In an optical shaft encoder, one part has to hold the lamp below the code disc and the sensor's board above it. Heights run from the motor bracket's rear face, positions from the axis, y up.

- Bracket: a round seat of 46.4 mm, 3.6 mm deep; M2.5 threads at (±16, 0); 2 mm dowels at (±19.8, 0) that pass on up to the board and place it.
- Turning parts: a 12 mm hub with an 18 mm flange from 6.9 mm up, and on it a disc of 33 mm with its underside at 8.4 mm.
- Lamp: a can of 4.7 mm with a 5.4 × 0.6 mm rim at its foot, rim underside at 2 mm, at (0, -14.5). Its lens ends 5.7 mm above that. Two leads run out under it at 1 mm height and rise at (±1.27, -19.2).
- Board: 46 mm across, 1.2 mm thick, underside at 11 mm, held by three 2.2 × 6.5 mm tapping screws on a 19.8 mm radius, the first at the top.

Air inside may reach 100 °C. Nothing may shift the lamp. 40,000 a year.

Three heights and a lamp seat in one piece, steady at 100 °C, call for a moulding in PPS with 40 percent glass. It is a cup of 46.2 mm, 11 mm high, with 1.8 mm walls, that drops into the bracket's seat with 0.1 mm a side.

The lamp stands in a tower 6.4 mm high, where a step bears on its rim. The step only stops it upward and the seat has a little play, so the lamp is glued in against the step, with an epoxy fit for 100 °C. The lens then ends 0.7 mm under the disc. A channel in the underside takes the leads outward, roofed so that they stay apart from the turning parts, and two 1 mm holes let them up.

Three 5 mm posts carry the board and clear the disc's edge by 0.8 mm. Their holes are 7 mm deep for screws that reach 5.3 mm in. The dowel holes are 2.2 mm, loose, because the dowels must place the board and not this part.

The gate lies on a flat 0.6 mm below the rim, so its stub can't touch the seat.

The part in FreeCAD (millimetres):

```python
"""Optical carrier. A cup round the disc: the lamp stands in a tower under the track, and the board closes the top."""

import math
import FreeCAD as App
import Part
from FreeCAD import Vector

LEAD = 0.5  # radius between the cup's floor and wall
BREAK = 0.3
COVER_SPIGOT_L = 3.6
DRAFT = 1
DOWEL_HOLE = 2.2
CARRIER_D, CARRIER_WALL, CARRIER_H, CARRIER_HOLE = 46.2, 1.8, 11, 12.8
CARRIER_SCREW_R = 16
CARRIER_SCREW_HOLE = 2.9
CARRIER_SCREW_ANGLES = (90, 270)
POST_R, POST_D, POST_HOLE, POST_ANGLES = 19.8, 5, 1.85, (0, 120, 240)
TRACK_R = 14.5
LAMP_D = 4.7
LAMP_RIM_D = 5.4
LAMP_RIM_T = 0.6
LAMP_Z = 2
LAMP_PITCH = 2.54
LAMP_LEAD_R = 19.2


def turn(x, y, angle):
    a = math.radians(angle)
    return x * math.cos(a) - y * math.sin(a), x * math.sin(a) + y * math.cos(a)


def clock(radius, angle):
    """A point at that angle from the top."""
    return turn(0, radius, angle)


def lean(height):
    """How far a drafted wall of that height leans in."""
    return height * math.tan(math.radians(DRAFT))


CARRIER_POINTS = [clock(CARRIER_SCREW_R, a) for a in CARRIER_SCREW_ANGLES]
GUIDE_POINTS = [clock(POST_R, a) for a in CARRIER_SCREW_ANGLES]
POST_POINTS = [clock(POST_R, a) for a in POST_ANGLES]
LAMP_LEADS = [(side * LAMP_PITCH / 2, -LAMP_LEAD_R) for side in (-1, 1)]


def section(corners):
    """Half section for a revolve about z, from (diameter, z) corners."""
    points = [Vector(d / 2, 0, z) for d, z in corners]
    return Part.Face(Part.makePolygon(points + points[:1]))


def tool(half):
    return half.revolve(Vector(0, 0, 0), Vector(0, 0, 1), 360)


def bar(corners, width):
    """A bar along x, centred, from (y, z) corners."""
    points = [Vector(-width / 2, y, z) for y, z in corners]
    return Part.Face(Part.makePolygon(points + points[:1])).extrude(Vector(width, 0, 0))


def boss(x, y, radius, top):
    """A drafted boss that starts within the floor."""
    height = top - CARRIER_WALL / 2
    return Part.makeCone(radius, radius - lean(height), height, Vector(x, y, CARRIER_WALL / 2))


LAMP_PLAY, LAMP_TOWER_D, LAMP_TOWER_H, LEAD_WAY_W, LEAD_HOLE = 0.1, 7.8, 6.4, 3.8, 1
POST_HOLE_DEPTH = 7
GATE_SINK, GATE_FLAT_W = 0.6, 11  # a flat on the rim keeps the gate's stub clear of the bracket's seat

inside, flat = CARRIER_D / 2 - CARRIER_WALL, CARRIER_D / 2 - GATE_SINK
taper = lean(CARRIER_H - COVER_SPIGOT_L)

outer = [(CARRIER_D - 2 * BREAK, 0), (CARRIER_D, BREAK), (CARRIER_D, COVER_SPIGOT_L - BREAK), (CARRIER_D - 2 * taper, CARRIER_H)]
carrier = tool(section([(CARRIER_HOLE, 0), *outer, (2 * (inside + taper), CARRIER_H), (2 * inside, CARRIER_WALL), (CARRIER_HOLE, CARRIER_WALL)]))
floor_edge = [e for e in carrier.Edges if abs(e.CenterOfMass.z - CARRIER_WALL) < 1e-4 and e.Length > 6 * inside]
carrier = carrier.makeFillet(LEAD, floor_edge)

# the wall steps in behind the gate's flat, and stays even
gate_wall = bar([(GATE_SINK - flat, CARRIER_WALL / 2), (CARRIER_WALL - flat, CARRIER_WALL / 2), (CARRIER_WALL - flat - taper, CARRIER_H), (GATE_SINK - flat, CARRIER_H)], GATE_FLAT_W)
carrier = carrier.fuse(gate_wall).removeSplitter()
gate_flat = bar([(-CARRIER_D, 0), (-flat, 0), (-flat, BREAK), (taper - flat, CARRIER_H), (-CARRIER_D, CARRIER_H)], 2 * GATE_FLAT_W)
carrier = carrier.cut(gate_flat).removeSplitter()

for x, y in POST_POINTS:
    carrier = carrier.fuse(boss(x, y, POST_D / 2 + taper, CARRIER_H)).removeSplitter()
carrier = carrier.fuse(boss(0, -TRACK_R, LAMP_TOWER_D / 2, LAMP_TOWER_H)).removeSplitter()

# roof over the lamp's leads
roof_w, roof_l = LEAD_WAY_W + 2, LAMP_LEAD_R - TRACK_R + 3
roof_y = -(TRACK_R + LAMP_LEAD_R) / 2 - 1
roof = Part.makeBox(roof_w, roof_l, LAMP_Z + 1 - CARRIER_WALL / 2, Vector(-roof_w / 2, roof_y - roof_l / 2, CARRIER_WALL / 2))
carrier = carrier.fuse(roof).removeSplitter()

r = LEAD_WAY_W / 2
lead_way = Part.Wire([
    Part.LineSegment(Vector(r, -LAMP_LEAD_R, 0), Vector(r, -TRACK_R, 0)).toShape(),
    Part.Arc(Vector(r, -TRACK_R, 0), Vector(0, r - TRACK_R, 0), Vector(-r, -TRACK_R, 0)).toShape(),
    Part.LineSegment(Vector(-r, -TRACK_R, 0), Vector(-r, -LAMP_LEAD_R, 0)).toShape(),
    Part.Arc(Vector(-r, -LAMP_LEAD_R, 0), Vector(0, -LAMP_LEAD_R - r, 0), Vector(r, -LAMP_LEAD_R, 0)).toShape(),
])
carrier = carrier.cut(Part.Face(lead_way).extrude(Vector(0, 0, LAMP_Z - 0.4)))

lamp_seat = section([(0, 0), (LAMP_RIM_D + 2 * LAMP_PLAY, 0), (LAMP_RIM_D + LAMP_PLAY, LAMP_Z + LAMP_RIM_T), (LAMP_D + 2 * LAMP_PLAY, LAMP_Z + LAMP_RIM_T), (LAMP_D + LAMP_PLAY / 2, LAMP_TOWER_H), (0, LAMP_TOWER_H)])
carrier = carrier.cut(tool(lamp_seat).translated(Vector(0, -TRACK_R, 0)))

for x, y in LAMP_LEADS:
    carrier = carrier.cut(Part.makeCylinder(LEAD_HOLE / 2, LAMP_Z + 1, Vector(x, y, 0)))
for x, y in CARRIER_POINTS:
    carrier = carrier.cut(Part.makeCylinder(CARRIER_SCREW_HOLE / 2, CARRIER_H + 2, Vector(x, y, -1)))
for x, y in POST_POINTS:
    carrier = carrier.cut(Part.makeCone(POST_HOLE / 2 - 0.08, POST_HOLE / 2, POST_HOLE_DEPTH, Vector(x, y, CARRIER_H - POST_HOLE_DEPTH)))
for x, y in GUIDE_POINTS:
    carrier = carrier.cut(Part.makeCylinder(DOWEL_HOLE / 2, CARRIER_H + 2, Vector(x, y, -1)))

result = carrier.removeSplitter()
Part.show(result)
```
